- Catches metal vapour from an arc, so that the ceramic tube round the arc stays insulating. It touches neither live end.
- Heights are from the tube's lower end. The tube's bore is 66 mm, with a ledge inside of 56 mm bore from 28 to 32 mm. From there the ledge widens at 45 degrees, both upward and downward.
- The part enters from above and must be centred and held by the ledge. That joint is heated to about 800 °C.
- Arc gap: between two contacts 30 mm across, from 28 to 36 mm. The lower contact reaches down to 21 mm.
- Other live metal with the switch open: a rim 61 mm across that reaches up to 7 mm, and a round-cornered cup 46 mm across from 60 mm up.
- Keep about 8 mm from all of these. The impulse test is 60 kV.
- One per bottle, 12,000 a year.

Soft oxygen-free copper suits this place: it gives off little gas and yields to the ceramic as the joint cools. I draw it from 0.61 mm sheet in three steps.

The neck is 54 mm across and passes the 56 mm ledge. Above it, a 45 degree cone opens to a 62 mm wall, and this cone lies on the ledge's upper bevel and centres the shield. Once it is in place, a bead is rolled out below the ledge to about 58 mm, so that the shield can't lift before it is brazed.

It stands from 16.5 to 56.5 mm, so it hides the ceramic on both sides of the gap. Both rims are curled in place to a 2 mm radius, which turns the cut edges out of the field. The lower curl comes to 8.3 mm from the fixed contact, and the upper one to 8.1 mm from the cup. The wall stands 2 mm clear of the tube.

The part in build123d (millimetres):

```python
"""Vapour shield. Its cone lies on the envelope's ledge. In place, a bead is rolled out under the ledge and both rims are curled."""

from build123d import *

SHEET_PLAY = 0.2  # left along the axis between the bead and the ledge's lower bevel
LEDGE_Z = 32
LEDGE_BORE = 56
LEDGE_H = 4
VAPOUR_SHIELD = dict(d=62, high=40, t=0.61, bend=1.5, hole=49, neck=54, neck_h=14.5)
BEAD, CURL_R, CURL = 3, 2, 240  # its bead under the ledge, and the curls that turn its cut edges out of the field
SHIELD_Z = LEDGE_Z - (LEDGE_BORE - VAPOUR_SHIELD["neck"]) / 2 - VAPOUR_SHIELD["neck_h"]


def drawn_cup(d, high, t, bend, hole, flange=0, flare=0, skirt=0, neck=0, neck_h=0, bead=()):
    """Floor on z = 0, mouth upward. A 45 degree cone leads from the neck to the wall."""
    corners = [(neck / 2, 0), *bead, (neck / 2, neck_h), (d / 2, neck_h + (d - neck) / 2)] if neck else [(d / 2, 0)]
    if skirt:
        mouth = [(d / 2, high - t), (flange / 2 - t, high - t), (flange / 2 - t, high - skirt)]
    else:
        mouth = [(d / 2, high - t), (flange / 2, high - t)] if flange else [(d / 2, high)]
    with BuildPart() as cup:
        with BuildSketch(Plane.XZ):
            with BuildLine():
                FilletPolyline((hole / 2, 0), *corners, *mouth, radius=[bend + t] * len(corners) + [flare] * (len(mouth) - 1))
                offset(amount=t, side=Side.LEFT)
            make_face()
        revolve(axis=Axis.Z)
    return cup.part


d, high, t, hole, neck = (VAPOUR_SHIELD[size] for size in ("d", "high", "t", "hole", "neck"))
under = LEDGE_Z - LEDGE_H + (LEDGE_BORE - neck) / 2 - SHIELD_Z - SHEET_PLAY
bead = [(neck / 2, under - 2 * BEAD), (neck / 2 + BEAD, under - BEAD), (neck / 2, under)]
with BuildPart() as shield:
    add(drawn_cup(**{**VAPOUR_SHIELD, "high": high - CURL_R}, bead=bead))
    with BuildSketch(Plane.XZ):
        for centre, start, angle in [((d / 2 - CURL_R, high - CURL_R), 0, CURL), ((hole / 2, CURL_R), -CURL, CURL - 90)]:
            with BuildLine():
                outer, inner = CenterArc(centre, CURL_R, start, angle), CenterArc(centre, CURL_R - t, start, angle)
                Line(outer @ 0, inner @ 0)
                Line(outer @ 1, inner @ 1)
            make_face()
    revolve(axis=Axis.Z)

result = shield.part
```
